The base of our welding positioner has two side rails that each bend outward into a leg. We need the foot under each bend: 2 a machine, 40 a year, one for each hand.

Take the bend's outer corner as datum, x forward and y outward. The rail's outer face lies on y = 0 behind it; the leg's turns outward by 16° ahead of it. Both members are 100 wide, measured inward, and their undersides stand 30 above a concrete floor. The foot is welded to the rail.

Allow 70 kN downward on each foot. It also takes one M24 floor anchor, which is drilled and tightened from above with the base in place. The next plate on the floor ends 400 behind the bend; elsewhere room is free. The machine works indoors.

The 30 mm under the rail sets the thickness, so I cut the pad from S355 plate of that size by plasma and drill it; no other machining is needed.

It measures 340 × 330 and reaches from 125 behind the corner to 215 ahead, so it carries both members and the joint between them. On the concrete, 70 kN over 0.11 m² is about 0.6 MPa. It runs from 230 inside the rail's outer face to 100 outside.

The anchor's hole, 25 across, lies 60 outside the rail and 15 behind the corner. A 44 mm washer then has 38 to the rail's face, and a drill and socket come straight down. The corners are cut off by 20.

Nothing but the hole gives the plate a hand. It goes right through, so the same plate, turned over, serves the other side.

The model, in FreeCAD:

```python
"""Kink pad, as it lies on the left, looking forward: x forward, y outward, z up.

The origin is the middle of its underside, 45 ahead of the bend's outer corner and 65 inside the rail's outer face.
"""

import FreeCAD as App
import Part
from FreeCAD import Vector

CLEAR = {3: 3.2, 4: 4.5, 5: 5.5, 6: 6.6, 8: 9, 10: 11, 12: 13.5, 16: 17.5, 20: 22, 24: 25}  # ISO 273
PAD_T = 30
PAD_CORNER = 20
KINK_PAD = (340, 330)
KINK_ANCHOR = (-60, 125)
ANCHOR_M = 24  # in service the base is anchored to the floor

x, y = KINK_PAD[0] / 2, KINK_PAD[1] / 2
c = PAD_CORNER

outline = Part.makePolygon([
    Vector(x, -y + c, 0),
    Vector(x, y - c, 0),
    Vector(x - c, y, 0),
    Vector(-x + c, y, 0),
    Vector(-x, y - c, 0),
    Vector(-x, -y + c, 0),
    Vector(-x + c, -y, 0),
    Vector(x - c, -y, 0),
    Vector(x, -y + c, 0),
])
plate = Part.Face(outline).extrude(Vector(0, 0, PAD_T))
hole = Part.makeCylinder(CLEAR[ANCHOR_M] / 2, PAD_T + 2, Vector(*KINK_ANCHOR, -1))

result = plate.cut(hole)
Part.show(result)
```
